- Task: hold the oil trap of a vacuum line to a corner post, so that neither the line's weight nor the hose's pull reaches the screw-in port on the flywheel's housing.
- Datum: midway between two M6 rivet nuts in the post's inner side, one 16 mm above and one 16 mm below, on the plane of their heads. The post is 38 mm wide.
- The trap is an upright cylinder of 54 mm diameter. Its axis lies 76 mm out from the datum plane and 111 mm behind the nuts. It reaches from 70 mm below the datum to 22 mm above.
- A standard U-bolt grips it: M6, legs 60 mm apart, pointing to the front.
- The welded frame and the line can together be 3 mm out, sideways and front to back.
- Load: the evacuated bellows hose pulls down with 0.1 N/mm² x 330 mm² = 33 N; the fittings add about 13 N. Take 50 N.
- Indoor air, up to 40 °C. 300 cabinets a year, one in each.

The trap stands out from the post and behind it, so an angle with one fold reaches it: a foot along the post's inner side and an arm across the front of the trap. It is laser-cut from 3.04 mm galvanised sheet, which needs no paint indoors.

- **Height:** 56 mm, which leaves 12 mm beyond each screw. The load hangs on the sheet's edge, its stiff direction.
- **Strength:** 50 N stands 76 mm out and twists the foot between post and fold. The stress is 3 x 50 x 76 / (56 x 3.04²) = 22 MPa, which is low for this steel.
- **Slots:** all four are 6.6 mm wide and 12.6 mm long. Those in the foot allow 3 mm to front and back, those in the arm 3 mm to each side. With round holes the bracket would force the line into place and load the port it should relieve. For height, the trap slides in its U-bolt before that is tightened.

The model, in OpenSCAD:

```openscad
// Trap bracket.

$fn = 96;

PLATE = 3.04;
CLEAR = 6.6; // M6
DEPTH = 762;
DOOR_Y = -DEPTH / 2;
DOOR_DEEP = 28;
HINGE_K = 11;
TUBE = 38.1;
HALF = 374.5;
INNER = HALF - TUBE;
FRONT = DOOR_Y + DOOR_DEEP + HINGE_K;
FRONT_POST = FRONT + TUBE / 2;
NUT_HEAD = 1.5;
BAY = INNER - NUT_HEAD;
MODULE_Y = 120;
HOUSING_D = 352;
PORT_FLAT = HOUSING_D / 2 - 2;
KF_GAP = 3.9;
KF_ARM = 40;
TRAP_ARM = 45;
TRAP_D = 54;
STUB_L = 30;
VACUUM_WAY = -128;
TEE_OUT = STUB_L + KF_GAP + KF_ARM;
VALVE_OUT = TEE_OUT + 2 * KF_ARM + KF_GAP;
TRAP_OUT = VALVE_OUT + KF_ARM + KF_GAP + TRAP_ARM;
TRAP_AT = [(PORT_FLAT + TRAP_OUT) * cos(VACUUM_WAY),
           (PORT_FLAT + TRAP_OUT) * sin(VACUUM_WAY) + MODULE_Y];
TRAP_BRACKET_H = 56;
TRAP_SCREWS = [0, 32, 1, 2];
TRAP_PLAY = 6;
U_BOLT_SPAN = TRAP_D + 6;

eps = 0.01;

function grid(dx, dy, nx = 2, ny = 2, at = [0, 0]) =
    [for (i = [0 : nx - 1], j = [0 : ny - 1])
        [at[0] + (i - (nx - 1) / 2) * dx, at[1] + (j - (ny - 1) / 2) * dy]];

function arc(centre, r, from, to, steps = 24) =
    [for (i = [0 : steps])
        let (a = from + (to - from) * i / steps)
        centre + r * [cos(a), sin(a)]];

// Sheet bent at right angles, with its outer corner at [0, top].
module folded(right, top, bottom, t, length, r) {
    bend = [r + t, top - r - t];
    linear_extrude(length, center = true)
        polygon(concat(
            [[right, top]],
            arc(bend, r + t, 90, 180),
            [[0, bottom], [t, bottom]],
            arc(bend, r, 180, 90),
            [[right, top - t]]
        ));
}

module slots(points) {
    linear_extrude(PLATE + 2 * eps)
        for (p = points)
            translate(p)
                hull()
                    for (side = [-1, 1])
                        translate([side * TRAP_PLAY / 2, 0])
                            circle(d = CLEAR);
}

x = TRAP_AT[0] + BAY;
y = TRAP_AT[1] - TRAP_D / 2 - FRONT_POST;

difference() {
    folded(x + U_BOLT_SPAN / 2 + 14, y, -14, PLATE, TRAP_BRACKET_H, PLATE);

    // Screws
    translate([-eps, 0, 0])
        rotate([90, 0, 90])
            slots(grid(TRAP_SCREWS[0], TRAP_SCREWS[1], TRAP_SCREWS[2], TRAP_SCREWS[3]));

    // U-bolt
    translate([0, y + eps, 0])
        rotate([90, 0, 0])
            slots(grid(U_BOLT_SPAN, 0, 2, 1, [x, 0]));
}
```
